The revolving turret of a microscope is held down by a fixed stud on its axis, which compresses a spring and so takes the play out of the turret's ball race. The stud screws into a steel disc, 5.2 mm thick, with an M6 x 0.75 thread through it and another part directly beneath. From the disc's top face, a thrust bearing with a 10 mm bore ends at 11.5 mm. On it lies a wave spring, 16 mm outside and 11 mm inside, which gives the required 65 N when it is 3 mm high. All this sits in a well in the turret, 18.2 mm wide, whose rim is at 17.6 mm; below the bearing the turret's bore is 10.06 mm. The turret turns round the stud, and objectives swing with it. Salty culture medium and 70% ethanol get onto it from above. Make 3,000 yearly.

The preload should come out right without anyone measuring it. So the stud has a shoulder that is screwed hard onto the disc, and its head sits 14.5 mm above: 11.5 mm to the top of the bearing plus 3 mm of spring.

It is turned from brass bar, which cuts quickly and doesn't rust under salty medium; only the top of its head is painted black, as paint on the shank would fill the 0.02 mm that it has all round in the bearing. The spring loads it little. At the thread's relief, 4.8 mm across, 65 N / 18.1 mm² = 3.6 MPa.

The shank is 9.96 mm, a slip fit in the bearing and 0.05 mm clear of the turret all round, so the balls centre the turret and not the stud.

The head is 17.6 mm wide. It covers the whole spring and leaves 0.3 mm to the well. At 3.1 mm thick it ends level with the well's rim. A slot, 1.5 mm wide and 1.2 mm deep, takes a driver. The thread stops 0.2 mm short of the disc's underside, so it can't push against the part below.

The part in CadQuery (millimetres):

```python
"""Turret stud. z = 0 is the top of the thrust bearing, 11.5 mm above the disc's top face."""

import math
import cadquery as cq

RELIEF = 1.2


def spigot(d, pitch, root, tip):
    """Profile of an outside thread with its relief, from the shoulder to the tip."""
    way, neck = math.copysign(1, tip - root), d / 2 - 0.8 * pitch
    return [(neck, root), (neck, root + way * RELIEF), (d / 2, root + way * RELIEF), (d / 2, tip - way * 0.4), (d / 2 - 0.4, tip)]


TURRET_CROWN = 6.1
SUPPORT_TOP, SUPPORT_SEAT, STUD_D, STUD_SEAT = -11.5, -16.7, 10, 0
TURRET_SPRING = (16, 11, 3)

STUD_HEAD = STUD_SEAT + TURRET_SPRING[2]
STUD = [
    (0, SUPPORT_SEAT + 0.2),
    *spigot(6, 0.75, SUPPORT_TOP, SUPPORT_SEAT + 0.2)[::-1],
    (STUD_D / 2 - 0.02, SUPPORT_TOP),
    (STUD_D / 2 - 0.02, STUD_HEAD),
    (8.8, STUD_HEAD),
    (8.8, TURRET_CROWN),
    (0, TURRET_CROWN),
]
DRIVER_SLOT = (1.5, 1.2)

slot = (
    cq.Workplane("XY", origin=(0, 0, TURRET_CROWN - DRIVER_SLOT[1]))
    .box(50, DRIVER_SLOT[0], 5, centered=(True, True, False))
)

result = (
    cq.Workplane("XZ")
    .polyline(STUD)
    .close()
    .revolve(360, (0, 0, 0), (0, 1, 0))
    .cut(slot)
)
```
